Please design the thumb handle of a small hand-squeezed eyelash curler. It is the fixed half of the tool and carries everything else.

Datum: the pivot axis, with the handle running down from it. A lever 3.04 mm thick and 4.5 mm wide swings between two cheeks of the handle, up to 24° either way from square. A rivet joins them: 2.1 mm shank through the near cheek, 1.7 mm tenon through the far one, 4.88 mm over both cheeks. The lever's 3.04 mm is two flats of 0.92 mm with a 0.5 mm washer and a wave washer, 0.7 mm high as fitted, between them; the wave washer presses the flats against the cheeks. When the tool is opened, the lever stops against the cheeks' edges, 2.25 mm from the axis.

Two posts are joined on top for good, 4 mm above the axis, 1.98 mm each side of the mid-plane. Their feet measure 4.5 × 0.99 mm.

The thumb tip, about 15 mm wide, presses or pulls with 10 N, some 49 mm below the axis. The lower end may reach 70 mm below it. Damp bathroom, alcohol wipes. 500,000 a year.

One S355 wire, 2.3 mm thick, gives the loop, the shank and both cheeks. It is looped at the bottom and doubled back on itself, so its two ends finish at the top, where a wire former can coin them.

Each end is flattened to 0.92 × 4.5 mm over 7.4 mm, which gives the lever room to swing and the posts a flat end to be welded to. The cheeks leave the 3.04 mm gap. Below them the strands draw together until they almost touch.

Thumb load is worst where the wire turns round again, 6 mm below the axis: 10 N × 43 mm on two strands of 1.19 mm³ each is 180 MPa, half of yield.

The loop is 15.7 mm wide inside, for a thumb tip, and ends 60 mm below the axis. The holes, 2.2 and 1.7 mm, are drilled in line after forming. The handle is tumbled, then plated with nickel and chrome once the tool is welded.

The model, in CadQuery:

```python
"""Handle."""

import math

import cadquery as cq

WIRE = 2.3
FLAT_T, FLAT_W, RUN_OUT = 0.4 * WIRE, 1.96 * WIRE, 1.2 * WIRE
STRAND_Y = WIRE / 2 + 0.02  # two strands side by side
LOOP_Y = STRAND_Y / 3  # a loop winds across from one strand to the other
WASHER_T = 0.5
WAVE_H = 0.7  # fitted height of the wave washer, which is 1 high when free; its friction keeps the lever from falling
ARM_GAP = WASHER_T + WAVE_H
ARM_FACE = ARM_GAP / 2 + FLAT_T
PIVOT_HOLE = 2.2
TENON_D = 1.7
FORK_Y, RIVET_GRIP = ARM_FACE + FLAT_T / 2, 2 * (ARM_FACE + FLAT_T)
FORK_TOP, FORK_FLAT = 4, 7.4
JOGGLE_TOP, JOGGLE_FOOT, JOGGLE_R = 7, 12.5, 10  # the strands draw together below a fork that is as wide as the lever's flats need
HANDLE_L, THUMB_W, THUMB_SHOULDER, THUMB_NECK = 59, 18, 41, 36.5
THUMB_RADII = (8.8, 8.8, 11, 5.5)


def near_side(corners):
    return [(x, -y, z) for x, y, z in corners]


FORK = [(0, FORK_Y, FORK_TOP), (0, FORK_Y, -JOGGLE_TOP), (0, STRAND_Y, -JOGGLE_FOOT)]
THUMB = [(0, -STRAND_Y, -HANDLE_L), (-THUMB_W, -LOOP_Y, -HANDLE_L), (-THUMB_W, LOOP_Y, -THUMB_SHOULDER), (0, STRAND_Y, -THUMB_NECK)]
HANDLE_PATH = (near_side(FORK) + THUMB + FORK[::-1], [JOGGLE_R, JOGGLE_R, *THUMB_RADII, JOGGLE_R, JOGGLE_R])


def round_wire(path, d, start=0, end=0):
    """The round part of a bent wire, which begins and ends so far from the wire's ends."""
    corners, radii = [cq.Vector(*p) for p in path[0]], path[1]
    corners[0] += (corners[1] - corners[0]).normalized() * start
    corners[-1] += (corners[-2] - corners[-1]).normalized() * end

    edges, last = [], corners[0]
    for before, corner, after, radius in zip(corners, corners[1:], corners[2:], radii):
        back = (before - corner).normalized()
        ahead = (after - corner).normalized()
        half = back.getAngle(ahead) / 2
        setback = radius / math.tan(half)
        bend_start = corner + back * setback
        bend_mid = corner + (back + ahead).normalized() * (radius / math.sin(half) - radius)
        bend_end = corner + ahead * setback
        edges.append(cq.Edge.makeLine(last, bend_start))
        edges.append(cq.Edge.makeThreePointArc(bend_start, bend_mid, bend_end))
        last = bend_end
    edges.append(cq.Edge.makeLine(last, corners[-1]))

    section = cq.Plane(origin=corners[0], normal=corners[1] - corners[0])
    return cq.Workplane(section).circle(d / 2).sweep(cq.Wire.assembleEdges(edges))


def coined_end(end, length):
    """A wire's flattened end and its run-out; the plane end looks along the wire."""
    flat = cq.Workplane(end).rect(FLAT_W, FLAT_T).extrude(length)
    run_out = (
        cq.Workplane(end)
        .workplane(offset=length)
        .rect(FLAT_W, FLAT_T)
        .workplane(offset=RUN_OUT)
        .circle(WIRE / 2)
        .loft()
    )
    return run_out.union(flat)


handle = round_wire(HANDLE_PATH, WIRE, FORK_FLAT + RUN_OUT, FORK_FLAT + RUN_OUT)
for side in (-1, 1):
    end = cq.Plane(origin=(0, side * FORK_Y, FORK_TOP), xDir=(1, 0, 0), normal=(0, 0, -1))
    handle = handle.union(coined_end(end, FORK_FLAT))
handle = handle.cut(cq.Workplane("XZ").circle(PIVOT_HOLE / 2).extrude(RIVET_GRIP))
handle = handle.cut(cq.Workplane("XZ").circle(TENON_D / 2).extrude(-RIVET_GRIP))

result = handle
```
